The end covers of a laminated motor core are held by M3 screws, but the sheets' edges can't take a thread. We need a part inside the core that does.

Its pocket runs across the core and is 91 mm long, 6.25 mm high and 5 mm deep. It starts 2.5 mm behind the core's end face, behind two lips with a 3.4 mm gap between them, and both its ends are closed once the core is stacked. Three screws enter through the gap, at the middle and 40 mm to either side, and reach 7 mm in from the end face. The cover's holes give them 0.2 mm of play all round.

The part goes in before the core is welded and can't be reached afterwards. Workshop air gets to it. Two go into each motor: 2,000 a year.

One bar with three threads keeps the screws at their pitch. Three loose nuts could slide away in a pocket that nobody can open again.

I use S235 flat bar, 6 x 4 mm, sawn to 90 mm, drilled and tapped in a jig, then tumbled and blackened against rust. No surface needs milling.

The length leaves 1 mm of play in the pocket and the width leaves 0.25 mm, so the bar can shift until its threads meet the screws. It is too long to turn as they are tightened.

The 4 mm thickness gives 4 / 0.5 = 8 turns of M3 thread. Pulled against the lips, the bar lies 2.5 to 6.5 mm behind the end face, so a screw that reaches 7 mm uses the whole thread and still clears the pocket's floor at 7.5 mm.

The model, in FreeCAD:

```python
"""Nut bar."""

import FreeCAD as App
import Part
from FreeCAD import Vector

SCREW_PITCH = 40
SCREW_D = 3
BAR_L = 90
BAR_W = 6
BAR_T = 4
SCREW_Y = (-SCREW_PITCH, 0, SCREW_PITCH)


def make_nut_bar():
    bar = Part.makeBox(BAR_L, BAR_W, BAR_T, Vector(-BAR_L / 2, -BAR_W / 2, -BAR_T))
    holes = [
        Part.makeCylinder(SCREW_D / 2, BAR_T + 2, Vector(y, 0, -BAR_T - 1))
        for y in SCREW_Y
    ]
    return bar.cut(holes)


result = make_nut_bar()
Part.show(result)
```
